An earthed wall separates the operator of a 38 kV breaker truck from its live poles. Sizes in mm from centreline (x) and floor (z).

- Covers the front: 1136 wide (1108 below z = 260), z = 210 to 1676.
- Bolted to two uprights: M8 at x = ±472, six each from z = 229, 259.5 apart; to a foot angle at x = ±160, z = 229.
- M12 bolts clamp the pole frame to the uprights at x = ±430, z = 839, 1022, 1118, 1301. Their washers, 24 across, must seat on the uprights.
- The operator's housing, 548 wide, z = 786 to 1311, passes through to the pole frame.
- Three push rods, 36 across, pass at x = 0 and ±381; their axes move between z = 775 and 797.
- Guards, ducts, barriers and a terminal box hang on it; many M6 screws are driven from the front.
- A spring pulls down with 150 N, 40 in front, at x = 277, z = 638.
- 40 kg at most; 150 a year.

The heavy loads go round this sheet. Holes 36 mm wide let the pole frame's M12 bolts seat directly on the uprights, with 6 mm round each washer for a socket. The operator's housing reaches the frame through a window 558 mm wide, which leaves 5 mm on each side.

What remains is covers, barriers and one spring, so 3 mm of S235 is enough. The sheet weighs about 31 kg (1.335 m² x 3 mm x 7.85). At 5 mm it would weigh 52 kg and break the limit.

Each push rod gets an opening 56 mm wide, from z = 738 to 822. That clears the 36 mm rod by 10 mm at each side and leaves room for its swing. The middle opening runs into the window.

The M6 screws that are driven from the front go into clinch nuts, pressed into 8.7 mm holes. The outline and some sixty openings are laser cut in one pass, without a press tool, and the sheet is painted after welding. The top corners are cut off by 15 mm.

The part in CadQuery (millimetres):

```python
"""Shield."""

from math import cos, radians, sin
import cadquery as cq


def polar(centre, radius, angle):
    return (centre[0] + radius * cos(radians(angle)), centre[1] + radius * sin(radians(angle)))


def both(*points):
    """The points and their mirror images in the first coordinate."""
    return [(hand * u, v) for u, v in points for hand in HANDS]


def symmetric(*half):
    """A closed outline from its right half."""
    return [*half, *[(-p[0], *p[1:]) for p in reversed(half)]]


HANDS = (1, -1)
CLEAR = {3: 3.4, 4: 4.5, 5: 5.5, 6: 6.6, 8: 9, 10: 11, 12: 13.5, 16: 17.5}
CLINCH = {3: (4.2, 6.3, 1.5), 4: (5.4, 7.9, 2), 5: (6.4, 8.7, 2), 6: (8.7, 11, 4)}  # self-clinching nuts by thread: hole, outside, height
SLIP = 0.2
DECK = 210
WING_OUT = 554
PEDAL_X = 270
LINK_SPRING, LINK_SPRING_Z = (PEDAL_X + 7, -40), (470, 638)
CATCH_BOLTS = ((-262, 509), (-262, 532))
HEIGHT = 1676
SHIELD_HALF = 568
SHIELD_T = 3
UPRIGHT_BOLTS = both(*[(472, 229 + 259.5 * k) for k in range(6)])
FOOT_BOLTS, FILLER_BOLTS = both((160, 229)), both((258, 1356))
RAIL_Z = (839, 1022, 1118, 1301)
RAIL_BOLT_X = 430
CLEAT_BOLT_X = 232
CLEAT_Z = (690, 1526)
SPARE_HOLES = ((328, 560), (351, 560))
GUARD_Z = (651, 931)
GUARD_BOLTS = both((295, GUARD_Z[0] + 22), (295, GUARD_Z[1] - 22))
BRIDGE_COVER_BOLTS = ((218, 560), (383, 560))
DUCT_BOLTS = ((-535, 420), (-535, 900), (-535, 1400), (-535, 1545), (-380, 1525), (-30, 1525))
DUCT_TAB_SCREW = (-499, 1611)
DUCT_CLEATS = ((-16, 493), (-16, 1150))
DUCT_CLEAT_RISE = 24
DUCT_CLEAT_FEET = [(-503, z + DUCT_CLEAT_RISE) for _, z in DUCT_CLEATS]
CHUTE = (-443, 307)
CHUTE_SLOPE = -32
CHUTE_BOLT = (12, 14)
INLET_BOLT = (-312, 308)
BOX_STAY_X = (-290, 50)
BOX_STAY_Z = (1425, 1490)
HOUSING_HALF = 274
HOUSING_Z = (786, 1311)
POLE_PITCH = 381
POLES = (-POLE_PITCH, 0, POLE_PITCH)


def on_lever(pivot, angle, point, sense=1):
    """Where a point of a lever lies once the lever stands on its pivot."""
    return polar(polar(pivot, point[0], angle), sense * point[1], angle + 90)


def shield_nuts():
    return [*FILLER_BOLTS, *DUCT_BOLTS, DUCT_TAB_SCREW, *DUCT_CLEAT_FEET, *CATCH_BOLTS, INLET_BOLT, on_lever(CHUTE, CHUTE_SLOPE, CHUTE_BOLT)]


clip = 15
window = (HOUSING_Z[0] - 3, HOUSING_Z[1] + 20)
pole_slots = (
    cq.Workplane("XZ")
    .pushPoints([(x, (738 + 822) / 2) for x in POLES])
    .rect(56, 822 - 738)
    .extrude(-SHIELD_T)
    .edges("|Y")
    .fillet(10)
)

# The XZ workplane faces -y, so the sheet and its cuts run to negative depths
piece = (
    cq.Workplane("XZ")
    .polyline(symmetric((WING_OUT, DECK), (WING_OUT, 260), (SHIELD_HALF, 260), (SHIELD_HALF, HEIGHT - clip), (SHIELD_HALF - clip, HEIGHT)))
    .close()
    .extrude(-SHIELD_T)
    .pushPoints([(0, sum(window) / 2)])
    .rect(2 * HOUSING_HALF + 10, window[1] - window[0])
    .cutBlind(-SHIELD_T)
    .cut(pole_slots)
)

for d, centres in (
    (36, both(*[(RAIL_BOLT_X, z) for z in RAIL_Z])),
    (CLEAR[8], [*UPRIGHT_BOLTS, *FOOT_BOLTS, *both(*[(CLEAT_BOLT_X, z) for z in CLEAT_Z])]),
    (CLEAR[6], [*GUARD_BOLTS, *[(x, z) for x in BOX_STAY_X for z in BOX_STAY_Z]]),
    (8 + SLIP, [*BRIDGE_COVER_BOLTS, *SPARE_HOLES, (LINK_SPRING[0], LINK_SPRING_Z[1])]),
    (CLINCH[6][0], shield_nuts()),
):
    piece = piece.cut(cq.Workplane("XZ").pushPoints(centres).circle(d / 2).extrude(-SHIELD_T))

result = piece
```
